- Seat for one guide rail on a beam made of 2 mm steel sheet, which is too thin for threads. 300 a year.
- Datum: the rail's centre line, at mid-length, on the beam's top wall; y toward the beam's nearer edge.
- The rail is 15 mm wide and 940 mm long, with 16 M4 screws at 60 mm pitch that reach 6.5 mm below it. Its underside belongs 8 mm above the wall, which has a 7 mm hole under each screw as room for the tap.
- Guide blocks reach 17 mm to each side of the centre line, and run 4.3 mm above the rail's underside.
- The beam's edge is at y 20, the next seat at y −18. End plates limit the length to 936 mm.
- The rail must be straight and parallel to a second one. It shares a 2 kN motor pull, and a side force of 23 kg × 12 m/s² = 276 N.
- The beam is heated to 600 °C, then all its seats are machined together.

The strip has to give the thin wall enough depth for threads, and the rail a straight edge. It is mild steel flat bar, sawn to 936 mm and welded on. Seat, shoulder and threads are cut only after the beam has been heated, because welding and heat would move them.

The finished seat is 8 mm thick, so the M4 screws find thread over their whole 6.5 mm. The holes go right through.

Beyond the rail's outer side, from y 7.5, a shoulder stands 2 mm above the seat. The rail is pushed against it while its screws are tightened, which sets it parallel to the other one. It stays 2.3 mm below the guide blocks.

The strip is 20 mm wide, from y −8 to y 12. That leaves 8 mm to the beam's edge and 10 mm to the next seat for the weld.

CAD program (CadQuery, mm):

```python
"""Rail strip. Its origin is the middle of its underside, so the rail's centre line is at y -2."""

import cadquery as cq

HOLE_PITCH = 60  # of rails and magnet segments
RAIL_W = 15
X_RAIL_HOLES = 16
SHOULDER = 2
X_BEAM_L = 966
END_T = 15
STRIP_T = 8
X_RAIL_SPAN = 160
RAIL_STRIP_W = 20
RAIL_STRIP_OFF = 82
BOX_L = X_BEAM_L - 2 * END_T

RAIL_Y = X_RAIL_SPAN / 2 - RAIL_STRIP_OFF
SHOULDER_Y = RAIL_Y + RAIL_W / 2

# A seat on the beam's top wall, faced and tapped after welding.
seat = (
    cq.Workplane("XY")
    .box(BOX_L, RAIL_STRIP_W, STRIP_T, centered=(True, True, False))
    .faces(">Z")
    .workplane(origin=(0, RAIL_Y, 0))
    .rarray(HOLE_PITCH, 1, X_RAIL_HOLES, 1)
    .hole(4)
)

shoulder = cq.Workplane("XY", origin=(0, SHOULDER_Y, STRIP_T)).box(
    BOX_L, RAIL_STRIP_W / 2 - SHOULDER_Y, SHOULDER, centered=(True, False, False)
)  # the rail lies against it

result = seat.union(shoulder)
```
